We need the front end of a servo motor: it bolts the motor to the machine and carries the front bearing. Datum: the mounting face, y = 0, rearward positive; 90° is on top.

- Machine: spigot 130 j6, 3.5 mm high; four 11 mm holes on a 165 mm circle at 45°, M10 heads behind. Stay within a 155 mm square.
- Shaft seal 30 × 52 × 7 at y = 4 to 11, with oil in front.
- Bearing 30 × 62 × 16 at y = 16 to 32, loaded with 1,320 N across and 1,000 N along the shaft. It goes in from the rear and is held by a flat ring with three M6 screws on a 76 mm circle, at 30, 150 and 270°.
- Housing: end face at y = 16, bore 125 H7, 8 mm deep; M6 threads on a 142 mm circle at 60, 120, 240 and 300°.

IP65; 1,500 a year.

A square flange with a hub, ribs and bosses is a casting. I choose A356 in a gravity die, then turn it from both sides.

The flange is 140 mm square and 16 mm thick. A recess in front takes out the middle and leaves a 6 mm web, stiffened behind by six 5 mm ribs. Three pads in the recess give the chuck its grip. The hub is 78 mm across, so 8 mm of wall surrounds the bearing. Its end is cut at y = 31.8: the bearing stands 0.2 mm proud, and the ring presses on it and not on the hub. In front the bearing rests on a 5 mm web with a 49 mm bore.

The rear spigot is 124.92 mm across and 7 mm long, with a groove for a 2 mm O-ring. Counterbores leave 8 mm under the M6 heads and their seal washers, and the heads end 1 mm below the mounting face. There are four such holes, and four M8 threads on a 130 mm circle.

The flange must also hold the oil in front. The 14 mm counterbores reach in to a radius of 64 mm, 1 mm inside the machine's 130 mm bore, and their holes lead to the joint with the housing, outside the O-ring. So I drill no more holes than there are screws, and put a bonded seal washer 1 mm thick under each M6 head. Oil would still stand in these four counterbores, which reach 68.5 mm from the axis towards the flange's sides, where the mounting face ends at 69.3 mm: 0.8 mm is too narrow a joint. Once the screws are tight, the counterbores must be filled flush with oil-resistant sealant, and the mounting face needs a coat of it when the motor goes onto the machine.

The model, in build123d:

```python
"""Drive-end shield.

The shaft's axis is z here: z is the brief's y, 0 at the mounting face and positive to the rear; +y is on top, at 90 degrees.
"""

import functools
import math
from build123d import *

SQUARE = 140
STOCK = 1  # on the cut faces of the castings
SPIGOT_LENGTH, SPIGOT_PLAY = 7, 0.08
GROOVE_WIDTH = 2.7
GROOVE_DEPTH = 1.65
GROOVE_AT = 3.4
TIE_CIRCLE = 142
FRONT_TIES = (60, 120, 240, 300)
TIE_GRIP, TIE_THREAD = 8, 14
PITCH = {2.5: 0.45, 3: 0.5, 4: 0.7, 6: 1, 8: 1.25}
TAP_DRILL = {2.5: 2.05, 3: 2.5, 4: 3.3, 6: 5, 8: 6.8}
CLEARANCE = {2.5: 2.9, 3: 3.4, 4: 4.5, 6: 6.6}
DRILL_POINT = 140
FLANGE_THICK, FLANGE_CORNER, FLANGE_PARTING, FLANGE_DRAFT, FLANGE_BEVEL = 16, 11, 6.5, 2, 0.5
RIM_DRAFT, LAND_WIDTH = 6, 62  # behind the parting the rim falls away, but for a land in the middle of each side
PILOT_D, PILOT_HIGH = 130, 3.5
CORNERS = (45, 135, 225, 315)
MOUNT_CIRCLE, MOUNT_HOLE = 165, 11
FACE_CIRCLE, FACE_THREAD, FACE_RELIEF, FACE_SINK = 130, 9, 11.5, 9.5
TIE_SINK, TIE_RELIEF = 14, 18
RECESS_MOUTH, RECESS_ROOT, RECESS_FLOOR = 105.5, 101, 8
JAW_PADS, JAW_PAD_WIDTH, JAW_PAD_HIGH = (30, 150, 270), 21, 0.8
SEAL_BOSS_D, SEAL_AT = 59, 4
SEAL = (30, 52, 7)  # radial lip seal to DIN 3760
JIG_CIRCLE, JIG_ANGLES, JIG_HOLE = 67, (90, 210, 330), 6
JIG_DEPTH = 6
FRONT_BEARING, FRONT_BEARING_AT = (30, 62, 16), 16
FRONT_WEB_BORE, FRONT_WEB_BACK, FRONT_HUB_D = 49, 14, 78
RING_AT = FRONT_BEARING_AT + FRONT_BEARING[2]
FRONT_HUB_END = RING_AT - 0.2  # the ring bears on the bearing, with 2 N m on each screw
RING_CIRCLE = 76
RING_SCREWS = (30, 150, 270)
RING_BOSS_D = 15
SPIGOT_INSIDE = 113
STATOR_D = 125


def polar(radius, angle):
    return radius * math.cos(math.radians(angle)), radius * math.sin(math.radians(angle))


def on_circle(diameter, angles):
    return [polar(diameter / 2, a) for a in angles]


def slope(angle):
    return math.tan(math.radians(angle))


def rounded(points, closed=True):
    """The corners as (x, y, radius of the arc that ends there): a corner with a third number becomes an arc, positive to the left."""
    path = []
    for k, p in enumerate(points):
        if len(p) == 2 or not closed and k in (0, len(points) - 1):
            path.append((p[0], p[1], 0))
            continue
        corner = Vector(p[:2])
        back, on = ((Vector(q[:2]) - corner).normalized() for q in (points[k - 1], points[(k + 1) % len(points)]))
        reach = p[2] / math.tan(math.acos(back.dot(on)) / 2)
        start, end = corner + back * reach, corner + on * reach
        path += [(start.X, start.Y, 0), (end.X, end.Y, math.copysign(p[2], on.cross(back).Z))]
    return path


def outline(points, plane=Plane.XY):
    """A closed outline; a third number rounds that corner."""
    path = rounded(points)
    with BuildSketch(plane) as sketch:
        with BuildLine():
            for a, b in zip(path, path[1:] + path[:1]):
                RadiusArc(a[:2], b[:2], -b[2]) if b[2] else Line(a[:2], b[:2])
        make_face()
    return sketch.sketch


def turned(points, arc=360):
    """A body of revolution about z from (radius, z) corners."""
    with BuildPart() as body:
        revolve(outline(points, Plane.XZ), Axis.Z, arc)
    return body.part


def ring(bore, outside, start, end):
    return turned([(bore / 2, start), (outside / 2, start), (outside / 2, end), (bore / 2, end)])


def drill_depth(size, thread):
    return thread + 3 * PITCH[size]


def drill_tip(diameter):
    return diameter / 2 / slope(DRILL_POINT / 2)


def drilled(diameter, depth):
    """A blind hole, from z = 0 downward."""
    return turned([(0, 0), (diameter / 2, 0), (diameter / 2, -depth), (0, -depth - drill_tip(diameter))])


def tapped(size, thread):
    """A blind tapped hole, from z = 0 downward."""
    core, depth = TAP_DRILL[size], drill_depth(size, thread)
    return turned([(0, 0), (size / 2, 0), (size / 2, -thread), (core / 2, -thread), (core / 2, -depth), (0, -depth - drill_tip(core))])


def facing(origin, way):
    """A place whose z points the given way."""
    return Location(Plane(origin, z_dir=way))


def spigot(register, root, way, play=SPIGOT_PLAY):
    """Contour of a sealed spigot from its end to its root, with the lead-in for the bore."""
    r, end = (register - play) / 2, root + way * SPIGOT_LENGTH
    return [(r - 0.4, end), (r, end - way), (r, root)]


def groove(register, root, way):
    middle = root + way * GROOVE_AT
    return ring(register - 2 * GROOVE_DEPTH, register + 2, middle - GROOVE_WIDTH / 2, middle + GROOVE_WIDTH / 2)


FRONT_REAR_FACE = [(SPIGOT_INSIDE / 2 - 2, FLANGE_THICK + SPIGOT_LENGTH), *spigot(STATOR_D, FLANGE_THICK, 1), (SQUARE * 0.7, FLANGE_THICK)]
FRONT_BEARING_SEAT = [((RING_CIRCLE + RING_BOSS_D) / 2 + 2, FRONT_HUB_END), (FRONT_BEARING[1] / 2 + 0.5, FRONT_HUB_END), (FRONT_BEARING[1] / 2, FRONT_HUB_END - 0.5),
                      (FRONT_BEARING[1] / 2, FRONT_BEARING_AT), (FRONT_WEB_BORE / 2, FRONT_BEARING_AT), (FRONT_WEB_BORE / 2, SEAL_AT + SEAL[2] - 1)]
FRONT_MOUNTING_FACE = [(RECESS_ROOT / 2, -PILOT_HIGH), (PILOT_D / 2 - 0.5, -PILOT_HIGH), (PILOT_D / 2, 0.5 - PILOT_HIGH), (PILOT_D / 2, 0), (SQUARE * 0.7, 0)]
FRONT_SEAL_SEAT = [(SEAL[1] / 2 + 0.7, SEAL_AT - 0.5), (SEAL[1] / 2, SEAL_AT + 0.9), (SEAL[1] / 2, SEAL_AT + SEAL[2]), (FRONT_WEB_BORE / 2 - 2, SEAL_AT + SEAL[2])]


@functools.cache
def front_shield_casting():
    front, back = -PILOT_HIGH - STOCK, FLANGE_THICK + STOCK
    hub, rim = FRONT_HUB_END + STOCK, back + SPIGOT_LENGTH
    with BuildPart() as casting:
        with BuildSketch(Plane.XY.offset(FLANGE_PARTING)) as plate:
            RectangleRounded(SQUARE, SQUARE, FLANGE_CORNER)
        with BuildSketch(Plane.XY.offset(FLANGE_PARTING)) as lands:
            Rectangle(SQUARE, LAND_WIDTH)
            Rectangle(LAND_WIDTH, SQUARE)
        extrude(plate.sketch, back - FLANGE_PARTING, taper=RIM_DRAFT)
        extrude(lands.sketch, back - FLANGE_PARTING, taper=FLANGE_DRAFT)
        extrude(plate.sketch, -FLANGE_PARTING - STOCK, taper=FLANGE_DRAFT)
        add(ring(0, SPIGOT_INSIDE + 6, front, rim), mode=Mode.SUBTRACT)
        add(turned([(SEAL[1] / 2 - STOCK, SEAL_AT), (SEAL_BOSS_D / 2, SEAL_AT, 1.5), (SEAL_BOSS_D / 2 + 0.7, RECESS_FLOOR, 1.5), (RECESS_ROOT / 2, RECESS_FLOOR, 4),
                    (RECESS_MOUTH / 2, front), (PILOT_D / 2 + STOCK, front), (PILOT_D / 2 + STOCK + 0.2, 0), (STATOR_D / 2 + STOCK + 0.3, FLANGE_THICK),
                    (STATOR_D / 2 + STOCK, rim), (SPIGOT_INSIDE / 2, rim), (SPIGOT_INSIDE / 2 - 0.5, FRONT_WEB_BACK, 3), (FRONT_HUB_D / 2 + 0.6, FRONT_WEB_BACK, 3),
                    (FRONT_HUB_D / 2, hub), (FRONT_BEARING[1] / 2 - STOCK, hub), (FRONT_BEARING[1] / 2 - STOCK - 0.5, FRONT_BEARING_AT + STOCK),
                    (FRONT_WEB_BORE / 2 - STOCK + 0.2, FRONT_BEARING_AT + STOCK), (FRONT_WEB_BORE / 2 - STOCK, SEAL_AT + SEAL[2])]))
        with PolarLocations(0, len(JAW_PADS), JAW_PADS[0]):
            add(jaw_pad())
        with BuildSketch(Plane.XY.offset(FRONT_WEB_BACK - 1)) as ribs:  # behind the web
            with PolarLocations((FRONT_HUB_D + SPIGOT_INSIDE) / 4, 6):
                Rectangle((SPIGOT_INSIDE - FRONT_HUB_D) / 2 + 4, 5)
        extrude(ribs.sketch, 8, taper=3)
        with Locations(*on_circle(RING_CIRCLE, RING_SCREWS)):  # bosses for the bearing ring's screws
            add(turned([(0, FRONT_WEB_BACK - 1), (RING_BOSS_D / 2 + 0.6, FRONT_WEB_BACK - 1), (RING_BOSS_D / 2, hub), (0, hub)]))
    return casting.part


def jaw_pad():
    """One of the three pads in the recess on which the chuck grips."""
    front = -PILOT_HIGH - STOCK
    with BuildPart() as jaw:
        add(turned([(RECESS_ROOT / 2 - 7, RECESS_FLOOR + 0.6), (RECESS_ROOT / 2 - 4, RECESS_FLOOR - 0.2), (RECESS_ROOT / 2 - JAW_PAD_HIGH - 0.2, RECESS_FLOOR - 1, 3),
                    (RECESS_MOUTH / 2 - JAW_PAD_HIGH, front), (RECESS_MOUTH / 2 + 2, front), (RECESS_MOUTH / 2 + 2, RECESS_FLOOR + 0.6)]))
        flanks = [(-JAW_PAD_WIDTH / 2, front - 1), (JAW_PAD_WIDTH / 2, front - 1), (JAW_PAD_WIDTH / 2 + 0.8, RECESS_FLOOR + 1), (-JAW_PAD_WIDTH / 2 - 0.8, RECESS_FLOOR + 1)]
        extrude(outline(flanks, Plane.YZ), SQUARE / 2, dir=(1, 0, 0), mode=Mode.INTERSECT)
    return jaw.part


with BuildPart() as shield:
    add(front_shield_casting())
    for contour, clear in ((FRONT_REAR_FACE, 40), (FRONT_MOUNTING_FACE, -10)):
        add(turned([*contour, (contour[-1][0], clear), (contour[0][0], clear)]), mode=Mode.SUBTRACT)
    for contour, clear in ((FRONT_BEARING_SEAT, 40), (FRONT_SEAL_SEAT, -10)):
        add(turned([*contour, (0, contour[-1][1]), (0, clear), (contour[0][0], clear)]), mode=Mode.SUBTRACT)
    add(groove(STATOR_D, FLANGE_THICK, 1), mode=Mode.SUBTRACT)
    chamfer(shield.faces().filter_by(Plane.XY).filter_by_position(Axis.Z, -0.01, 0.01)[0].outer_wire().edges(), FLANGE_BEVEL)
    with Locations(*on_circle(MOUNT_CIRCLE, CORNERS)):
        Hole(MOUNT_HOLE / 2)
    with Locations(*on_circle(TIE_CIRCLE, FRONT_TIES)):  # each head gets a bonded seal washer, and sealant flush with the mounting face
        add(ring(0, TIE_RELIEF, -PILOT_HIGH, 0), mode=Mode.SUBTRACT)
        add(ring(0, TIE_SINK, -PILOT_HIGH, FLANGE_THICK - TIE_GRIP), mode=Mode.SUBTRACT)
        Hole(CLEARANCE[6] / 2)
    with Locations(*[facing((x, y, 0), (0, 0, -1)) for x, y in on_circle(FACE_CIRCLE, CORNERS)]):
        add(ring(0, FACE_RELIEF, 0, PILOT_HIGH), mode=Mode.SUBTRACT)
        add([tapped(8, FACE_THREAD), turned([(0, 0), (FACE_SINK / 2, 0), (0, -FACE_SINK / 2)])], mode=Mode.SUBTRACT)
    with Locations(*[facing((x, y, RECESS_FLOOR), (0, 0, -1)) for x, y in on_circle(JIG_CIRCLE, JIG_ANGLES)]):
        add(drilled(JIG_HOLE, JIG_DEPTH), mode=Mode.SUBTRACT)
    with Locations(*[(x, y, FRONT_HUB_END) for x, y in on_circle(RING_CIRCLE, RING_SCREWS)]):
        add(tapped(6, TIE_THREAD), mode=Mode.SUBTRACT)

result = shield.part
```
